People work beside the front chuck of a tube laser cutter, and this part closes the front of its hood round the turning chuck, so that nobody can reach the gears behind. From the chuck's axis, the chuck is a disc of 430 mm turning at up to 100 rpm; a standing air ring of 486 mm surrounds its rear half, and a pinion behind it reaches 273 mm below the axis. The hood's shell ends 2 mm behind the disc's front face, and its outline is an arc of 290 mm radius with straight flanks running to two corners 320 mm to each side and 310 mm below the axis. For monthly greasing the whole hood is drawn off forward over the disc; 100 a year are needed.

The opening matters most here. At 434 mm it leaves 2 mm all round the disc: enough for the disc to turn freely and for the hood to slide off over it, but too narrow for a finger. It also overlaps the air ring by 26 mm, so the ring and its fittings are hidden.

Outside, the sheet follows the shell's outline and is welded to its front edge. It reaches 310 mm below the axis and so covers the pinion as well. Being 2 mm thick, it comes flush with the disc's front face and leaves no step to catch a sleeve or a tube.

It is DC01 sheet, laser-cut and left flat. The shell bends round the arc, and a separate face avoids drawing the two from one sheet, which would need a die. The curved shell stiffens the face's outer edge.

CAD program (CadQuery, mm):

```python
"""Ring hood face."""

import math
import cadquery as cq

SKIN = 2
TUBE_Z = 665
RING_R = 290
RING_FOOT = 320
RING_Z0 = 355
DISC_R = 215

# The hood's outline: a circle with tangents to the corners of its foot.
r, y, z = RING_R, RING_FOOT, RING_Z0 - TUBE_Z
a = math.atan2(z, y) + math.acos(r / math.hypot(y, z))
u, v = r * math.cos(a), r * math.sin(a)

face = (
    cq.Workplane("YZ", origin=(-SKIN, 0, 0))
    .moveTo(-u, v)
    .lineTo(-y, z)
    .lineTo(y, z)
    .lineTo(u, v)
    .threePointArc((0, r), (-u, v))
    .close()
    .moveTo(0, 0)
    .circle((2 * DISC_R + 4) / 2)
    .extrude(SKIN)
)

result = face
```
